- A sweeper's roller hangs between two arms. One is split so that its outer half pulls off sideways for a brush change. This piece belongs to that half, and joins it to the lever that stays.
- Datum: the arm's pivot; (along, across) in mm.
- Lever: 8 mm plate, ends at 62 along. It has an M10 thread at (48, 11), and 8 mm dowels at (47, −11) and (37, 31) that stand 8 proud.
- A hub flange of 70 mm diameter lies on the lever, round the pivot.
- Removable half: 8 mm plate, 56 wide, from 62.5 along, flush with the lever. Its bearing flange begins at 158.
- Worst load: 220 N m about the pivot, with the roller, at 198 along, jammed.
- 150 a year; grit.

The joint must carry the full lifting moment, yet come apart by hand. I let the dowels take the load and the M10 screw only hold the plates together.

The tongue is a flat 6 mm plate of S235, laser-cut, and welded to the removable half over the stretch from 62.5 to 110 along. Six millimetres stay within the dowels' 8. A round cut-out of radius 37 passes the hub's flange with 2 mm to spare, and the plate widens on one side to reach the farther dowel.

A jam at 220 N m means 1110 N at the roller. The dowels, 43 mm apart, then take about 4.1 kN each, or 85 MPa of bearing pressure. At the gap between the two halves the plate is 48 mm wide and sees about 64 MPa.

The dowel holes are drilled at 8.1, so that the tongue slips on. That lets the roller's end move by about 0.4 mm either way, which a brush tolerates.

CAD program (build123d, mm):

```python
"""Arm tongue."""

import math
from functools import cache
from build123d import *

CLEAR = {3: 3.4, 4: 4.5, 5: 5.5, 6: 6.6, 8: 9, 10: 11, 12: 13, 16: 17.5}  # clearance holes by thread
PLATE = 6
LEVER_SCREW = (48, 11)
LEVER_DOWELS = [(47, -11), (37, 31)]
LEVER_DOWEL_D = 8
TONGUE_L = 110
HUB_FLANGE = 70
ADD = Mode.ADD
CUT = Mode.SUBTRACT


def level(z):
    """Sketch plane (x, y), facing up."""
    return Plane.XY.offset(z)


def contour(points, closed=True):
    """Lines through corners (u, v); a corner (u, v, r) is rounded."""
    corners = []
    for k, (u, v, *r) in enumerate(points):
        here = Vector(u, v)
        if r and r[0]:
            a, b = ((Vector(*p[:2]) - here).normalized() for p in (points[k - 1], points[(k + 1) % len(points)]))
            half = math.radians(a.get_angle(b)) / 2
            run = r[0] / math.tan(half)
            corners.append((here + a * run, here + (a + b).normalized() * (r[0] / math.sin(half) - r[0]), here + b * run))
        else:
            corners.append((here,))
    edges = []
    for k, corner in enumerate(corners):
        if len(corner) == 3:
            edges.append(Edge.make_three_point_arc(*corner))
        following = corners[(k + 1) % len(corners)][0]
        if (closed or k + 1 < len(corners)) and (following - corner[-1]).length > 1e-6:
            edges.append(Edge.make_line(corner[-1], following))
    return edges


def pad(plane, outline, depth, mode=ADD, at=((0, 0),)):
    """Sketch an outline at each place, and extrude it."""
    with BuildSketch(plane) as sketch:
        with Locations(*at):
            add(Face(Wire(contour(outline))))
    extrude(sketch.sketch, amount=depth, dir=plane.z_dir, mode=mode)


def boss(plane, d, depth, at=((0, 0),), mode=ADD):
    """Sketch a circle at each place, and extrude it."""
    with BuildSketch(plane) as sketch:
        with Locations(*at):
            Circle(d / 2)
    extrude(sketch.sketch, amount=depth, dir=plane.z_dir, mode=mode)


def holes(plane, d, depth, at=((0, 0),)):
    boss(plane, d, depth, at, CUT)


@cache
def make_arm_tongue():
    """Welded on the idler arm; it laps the lift lever. The origin is the arm's pivot."""
    with BuildPart() as part:
        pad(level(0), [(26, -21), (TONGUE_L, -21, 6), (TONGUE_L, 21, 6), (70, 21, 10), (44, 43, 8), (26, 43, 3)], PLATE)
        holes(level(0), HUB_FLANGE + 4, PLATE)
        holes(level(0), CLEAR[10], PLATE, [LEVER_SCREW])
        holes(level(0), LEVER_DOWEL_D + 0.1, PLATE, LEVER_DOWELS)
    return part.part


result = make_arm_tongue()
```
